A position sensor sits inside a motor, close to its windings and cables. It needs a cover that shields it from stray fields. Zero height is the top of the two ears on which the cover rests.

- Carrier under it: 32.8 mm round. Its ears are 6.4 mm wide, with M2.5 screws at (0, ±20.6).
- Circuit board: 32 mm round, upper face at 6.8. Three screw heads at radius 13 reach 8.6.
- A connector on the board, 4.5 x 7.8 mm, is centred at (10.6, 0). Its plug is pushed in from above after the cover is on, by finger, and five 0.7 mm leads leave toward -X.
- These leads cross over the cover, under a lid at height 11.1.
- Surrounding chamber: 49 mm wide. Four bosses for the lid's screws stand in it, 45° to either side of each ear, and reach in to radius 18.7 at height 0.
- About 105 °C, dry. Yearly need: 50,000.

Shielding against magnetic fields calls for steel, and a round cup in this number is a drawing job. I use 0.5 mm DC01, drawn with a flange, trimmed, pierced and zinc-plated.

The bore is 33 mm, which slips over the 32.8 mm carrier. The inner ceiling is at 8.9 mm, 0.3 mm above the screw heads. Outside the can is 9.4 mm high, so 1.7 mm remains under the lid for the 0.7 mm leads. The bend at the roof has an inner radius of 1.5 mm, three times the sheet. The one at the foot has 1 mm, only twice the sheet, and drawing over so tight an edge risks a tear. So the cup is drawn over a die edge of 2.5 mm, and a second stroke sets the foot to 1 mm before the flange is trimmed.

The flange is trimmed to a narrow rim with two ears. The rim's radius of 18.3 mm passes the chamber's bosses by 0.4 mm. The ears have 2.9 mm holes and use the carrier's own screws.

A window of 11.4 x 9.6 mm lies over the connector and reaches well past it toward -X. A finger can press the plug home there, and the leads can climb out. Its burr is left on the inside, away from the leads. The window is an opening in the shield, kept to one side of the axis where the sensor sits.

The part in build123d (millimetres):

```python
"""Encoder can."""

from build123d import *

FLANGE = 60
HALF = FLANGE / 2
EAR_R = 20.6
EAR_W = 6.4
CAN_BORE, CAN_H, CAN_T, CAN_TOP_R, CAN_FOOT_R, CAN_RIM_R = 33, 9.4, 0.5, 1.5, 1, 18.3
CAN_WINDOW_X, CAN_WINDOW = 8.2, (11.4, 9.6, 1.5)
CLEARANCE = {1.6: 1.8, 2.5: 2.9, 3: 3.4}


def ear_outline(radius):
    """A disc with the two ears by which carrier and can are screwed down."""
    with BuildSketch() as outline:
        SlotCenterToCenter(2 * EAR_R, EAR_W, rotation=90)
        Circle(radius)
        fillet(outline.vertices().filter_by(lambda v: 1 < abs(v.Y) < EAR_R - 1), 1)
    return outline.sketch


def can_form(outer, reach):
    """All that lies under the can's inner or outer face, out to reach."""
    t = CAN_T if outer else 0
    wall, top = CAN_BORE / 2 + t, CAN_H - CAN_T + t
    with BuildPart() as form:
        with BuildSketch(Plane.XZ) as section:
            Polygon((0, -5), (reach, -5), (reach, t), (wall, t), (wall, top), (0, top), align=None)
            fillet(section.vertices().sort_by_distance((wall, top))[0], CAN_TOP_R + t)
            fillet(section.vertices().sort_by_distance((wall, t))[0], CAN_FOOT_R + CAN_T - t)
        revolve(axis=Axis.Z)
    return form.part


with BuildPart() as can:
    add(can_form(True, HALF))
    add(can_form(False, HALF), mode=Mode.SUBTRACT)
    extrude(ear_outline(CAN_RIM_R), amount=CAN_H, mode=Mode.INTERSECT)
    with Locations((0, EAR_R), (0, -EAR_R)):
        Hole(CLEARANCE[2.5] / 2)
    with BuildSketch():  # window over the plug, with its burr inside
        with Locations((CAN_WINDOW_X, 0)):
            RectangleRounded(*CAN_WINDOW)
    extrude(amount=CAN_H, mode=Mode.SUBTRACT)

result = can.part
```
